- Moving contact of one switch pole: joins two fixed copper prongs, 30 A at 240 V, with fault currents up to 10 kA.
- Datum: its seat in a moulded head, 14.4 x 14.2 mm, with one central 3.5 mm screw.
- Prongs: 14 mm wide, inner faces 13 mm apart, both parallel to the motion. When closed, their tops are 13 mm below the seat and the floor between them 32 mm. An insulating post 4 mm thick stands midway.
- The head lifts 25 mm to open; each end must then be at least 8 mm from its prong.
- A fault current must not blow the contacts apart.
- The head's drive can spare about 10 N a pole for friction.
- 9,000 a year.

Currents in the two legs of a U repel each other. If the legs press outward on the prongs, a fault tightens the contact, so the bridge goes between them.

It must be conductor and spring at once: 0.8 mm beryllium copper, stamped, bent and silvered. The knuckles stand 14.8 mm across when free, so each leg is pressed in 0.9 mm. Force is 3 x 130,000 x 0.546 x 0.9 / 23^3 = 16 N, at about 245 MPa; the strip yields at about 750. A slit splits each leg into two fingers, for two points of contact.

The knuckles sit 23 mm below the seat, 10 mm past the prongs' tops. Below them a 15 degree ramp and a steeper tip lead in. The whole is about 29 mm high: 3 mm clear of the floor when closed, 8.8 mm off the prongs when open.

The narrowest section, beside the screw hole, is 8.1 mm² and carries 3.7 A/mm².

The part in CadQuery (millimetres):

```python
"""Bridge. Enters between the prongs, so that a fault current presses it on to them; its knuckles are drawn as they stand free."""

import cadquery as cq

HEAD = (26, 32, 44)
PRONG_W = 14
PRONG_GAP = 13
STRIP_T = 0.8
BRIDGE_W = 12.4
BRIDGE_L = 23
BRIDGE_PRESS = 0.9
BRIDGE_SLIT = (1.2, 5)
BRIDGE_FLARE = [(0, 0), (1.1, 4.1), (2.5, 6.1)]     # from the knuckle: a ramp of 15 degrees, then a steeper tip
SMALL_CLEAR = 3.9


def side(points, d):
    """Corners of the line that runs a distance d to the left of a bent line in XZ."""
    points = [cq.Vector(x, 0, z) for x, z in points]
    normals = [cq.Vector(a.z - b.z, 0, b.x - a.x).normalized() for a, b in zip(points, points[1:])]
    normals = [normals[0], *normals, normals[-1]]
    return [p + (m + n) * (d / (1 + m.dot(n))) for p, m, n in zip(points, normals, normals[1:])]


def strip(points, t, radius):
    """Section of a strip about its centre line, with all its bends to the right and of one inside radius."""
    outer, inner = side(points, t / 2), side(points, -t / 2)
    return cq.Wire.assembleEdges([
        *cq.Wire.makePolygon(outer).fillet(radius + t).Edges(),
        cq.Edge.makeLine(outer[-1], inner[-1]),
        *cq.Wire.makePolygon(inner).fillet(radius).Edges(),
        cq.Edge.makeLine(inner[0], outer[0]),
    ])


def both_sides(half):
    """A centre line that is symmetric about its second axis."""
    return [(-u, v) for u, v in reversed(half)] + half


knuckle = PRONG_GAP / 2 + BRIDGE_PRESS - STRIP_T / 2
half = [((BRIDGE_W - STRIP_T) / 2, -STRIP_T / 2), *[(knuckle - u, -BRIDGE_L - v) for u, v in BRIDGE_FLARE]]
bridge = (
    cq.Workplane("XZ")
    .add(strip(both_sides(half), STRIP_T, 2 * STRIP_T))
    .toPending()
    .extrude(PRONG_W / 2, both=True)
)

# each leg touches with two fingers
slit = (
    cq.Workplane("XY", origin=(0, 0, -BRIDGE_SLIT[1]))
    .rect(HEAD[0], BRIDGE_SLIT[0])
    .extrude(-HEAD[2])
)
bridge = bridge.cut(slit)
bridge = bridge.faces(">Z").workplane(origin=(0, 0, 0)).hole(SMALL_CLEAR)

result = bridge
```
